A hollow pedestal carries one end of a tilting cradle, and this is its wall on the cradle's side. Measure from the tilt axis. A flanged bearing housing sits there, with a 135 mm spigot, a 195 mm flange and four M12 screws on a 160 mm circle. It brings about 2.7 kN.

The wall is welded to a foot plate 465 mm below the axis; the foot is 460 mm long and its middle lies 95 mm behind the axis. A 6 mm steel rim, bent to an inside radius of 10 mm, is welded to the wall flush with its back, top and front edges, and closes the pedestal. An M12 x 1 limit switch screws in 95 mm behind and 95 mm below. Cables enter through a sheet cover of 170 x 100 mm, centred 185 mm behind and 385 mm below, with M5 screws at 148 x 78 mm. 60 a year.

The load is small for a plate: 2.7 kN on a 135 mm seat 10 mm deep is 2 MPa. The 10 mm thickness is there for the threads, since housing, switch and cover all screw straight into the plate without nuts inside a closed pedestal.

The outline is 440 mm long, which leaves room for a weld at both ends of the foot. It rises 135 mm above the axis, so 37 mm of plate remains over the housing's flange. The two upper corners are cut off at 75 mm. Behind the cable cover is a 120 x 72 mm window with 12 mm corner radii, which leaves land for the cover's screws.

S235 welds easily, and a laser cuts outline, window and the larger holes in one go. The core holes for M5, 4.2 mm in 10 mm plate, are too narrow for a clean laser cut and are drilled. Welding pulls the plate, so the bearing seat is finished afterwards.

The model, in FreeCAD:

```python
"""Pedestal inner plate."""

import math
import FreeCAD as App
import Part
from FreeCAD import Vector


def grid(us, vs):
    return [(u, v) for u in us for v in vs]


def ring(d, count, start=0, centre=(0, 0)):
    turns = [math.radians(start + 360 * k / count) for k in range(count)]
    return [(centre[0] + d / 2 * math.cos(a), centre[1] + d / 2 * math.sin(a)) for a in turns]


DECK_Z = 180
STEP_L = 460
STEP_T = 20
SEAT = 1  # depth of the seat that is milled for the pedestal's foot
TILT_X = 325
TILT_Z = 675
PED_L = 440
PED_T = 10
PED_CORNER = 75
PED_FOOT_T = 11
RIM_T = 6
RIM_R = 10
PED_MID, PED_TOP = STEP_L / 2 - TILT_X, 135
PED_BASE = DECK_Z + STEP_T - SEAT + PED_FOOT_T - TILT_Z
HOUSING_D = 135
HOUSING_BOLTS = ring(160, 4, 45)
WINDOW_AT = (-185, -385)
ACCESS_HOLES = grid((-74, 74), (-39, 39))
TILT_SENSOR_AT = (-95, -95)


def drill(points, d, depth):
    """Cylinders that cut holes up from z = 0."""
    return [Part.makeCylinder(d / 2, depth, Vector(x, y, 0)) for x, y in points]


def prism(points, z, radius, corners):
    wire = Part.makePolygon([Vector(x, y, z[0]) for x, y in points + points[:1]])
    solid = Part.Face(wire).extrude(Vector(0, 0, z[1] - z[0]))
    # The middle of an upright edge lies straight above its corner
    edges = [e for e in solid.Edges
             if any(math.dist((e.CenterOfMass.x, e.CenterOfMass.y), points[k]) < 1e-3 for k in corners)]
    return solid.makeFillet(radius, edges)


def slab(x, y, z, radius):
    return prism([(x[0], y[0]), (x[1], y[0]), (x[1], y[1]), (x[0], y[1])], z, radius, (0, 1, 2, 3))


def pedestal_outline(base=PED_BASE):
    back, front, knee = PED_MID - PED_L / 2, PED_MID + PED_L / 2, PED_TOP - PED_CORNER
    return prism([(back, base), (front, base), (front, knee), (front - PED_CORNER, PED_TOP),
                  (back + PED_CORNER, PED_TOP), (back, knee)], (0, PED_T), RIM_R + RIM_T, corners=(2, 3, 4, 5))


def housing_plate():
    cutters = drill([(0, 0)], HOUSING_D, PED_T)
    cutters += drill(HOUSING_BOLTS, 12, PED_T)
    cutters += drill([TILT_SENSOR_AT], 12, PED_T)
    u, v = WINDOW_AT
    cutters.append(slab((u - 60, u + 60), (v - 36, v + 36), (0, PED_T), 12))
    cutters += drill([(u + a, v + b) for a, b in ACCESS_HOLES], 5, PED_T)
    return pedestal_outline().cut(cutters)


result = housing_plate()
Part.show(result)
```
